The neck of a reception robot needs its upright part. It stands on a turning hub and carries the head, 1.6 kg with its centre about 90 mm ahead of the neck's axis. A hand on top of the head can add 30 N sideways, 260 mm above the hub's shoulder.

Heights are from that shoulder, which is 50 mm across. Above it the hub has a spigot 45.7 mm in diameter and 53 mm high, with two M4 threads facing rearward at 31 and 41 mm. At the top, a short tube of 50 mm outside and 46 mm inside comes from the head, 55 degrees off vertical, and is welded on; the two axes cross at 99 mm. A 6 mm cable runs up inside. The neck turns in a 57 mm opening of the top cover, centred on the neck's axis at the cover's face. The cover rises 8.7 degrees to the rear; the opening is square to it, with a rim 7 mm high. It is in full view and the head must come off for service. 1,500 a year.

Tube of 50 x 2 mm in 6061-T6 matches the head's tube and the hub's shoulder, slides over the spigot with 0.3 mm of play in diameter, and leaves 3.5 mm to the cover at the sides. At the rear the leaning rim comes nearer: 28.5 x cos 8.7° - 7 x sin 8.7° - 25 = 2.1 mm, which still clears a round tube that turns on its own axis. The moment at the foot is about 9 N m; over 3,480 mm³ that is under 3 MPa, so fit and looks decide, not strength.

A bend of 55 degrees to a radius of 100 mm, twice the diameter, would start 47 mm up, while the spigot needs 53 mm of straight tube. So the tube is sawn to a mitre of 27.5 degrees, half the angle, and both tubes meet in the same oval for the weld. The length on the axis is 99 mm.

Two 4.5 mm holes, through the rear wall only, take the M4 screws. The visitor doesn't see them, and they free the head. Black paint follows the welding.

CAD program (CadQuery, mm):

```python
"""Neck tube."""

import math
import cadquery as cq


def tan(degrees):
    return math.tan(math.radians(degrees))


HEAVY = 6.35
CLEAR = {2.2: 2.6, 2.9: 3.4, 3: 3.4, 3.5: 4, 4: 4.5, 5: 5.5}  # clearance holes by screw size
NECK_Y = 132
NECK_D = 50
NECK_WALL = 2
PAN_PLATE_TOP = 770
SPINDLE_FLANGE_T = 8
SPINDLE_SHOULDER = (28.5, 1)
HUB_Z = PAN_PLATE_TOP + SPINDLE_FLANGE_T + SPINDLE_SHOULDER[1]
HUB_STEP = 9
NECK_SCREWS = (819, 829)
HEAD_Y, HEAD_Z, HEAD_TILT = 43, 942, 35
HEAD_DEPTH = 58
NECK_V = 6

HEAD_FRAME = cq.Location((0, HEAD_Y, HEAD_Z), (1, 0, 0), 90 - HEAD_TILT)  # z out of the touch screen
NECK_END = cq.Vector((HEAD_FRAME * cq.Location((0, NECK_V, -HEAD_DEPTH - HEAVY))).toTuple()[0])
NECK_KNEE = NECK_END.z - (NECK_Y - NECK_END.y) * tan(HEAD_TILT)
NECK_FOOT, NECK_MITRE = HUB_Z + HUB_STEP, (90 - HEAD_TILT) / 2
NECK_L = NECK_KNEE - NECK_FOOT


def sleeve(bore, outside, length):
    return cq.Workplane("XY").circle(outside / 2).circle(bore / 2).extrude(length)


# the mitre behind the head
mitre = (
    cq.Workplane("YZ")
    .polyline([
        (-NECK_D, NECK_L - NECK_D * tan(NECK_MITRE)),
        (NECK_D, NECK_L + NECK_D * tan(NECK_MITRE)),
        (NECK_D, NECK_L + 2 * NECK_D),
        (-NECK_D, NECK_L + 2 * NECK_D),
    ])
    .close()
    .extrude(NECK_D, both=True)
)

# screw holes through the aft wall only
screws = (
    cq.Workplane("XZ")
    .pushPoints([(0, z - NECK_FOOT) for z in NECK_SCREWS])
    .circle(CLEAR[4] / 2)
    .extrude(-NECK_D)
)

result = sleeve(NECK_D - 2 * NECK_WALL, NECK_D, NECK_L + NECK_D).cut(mitre).cut(screws)
```
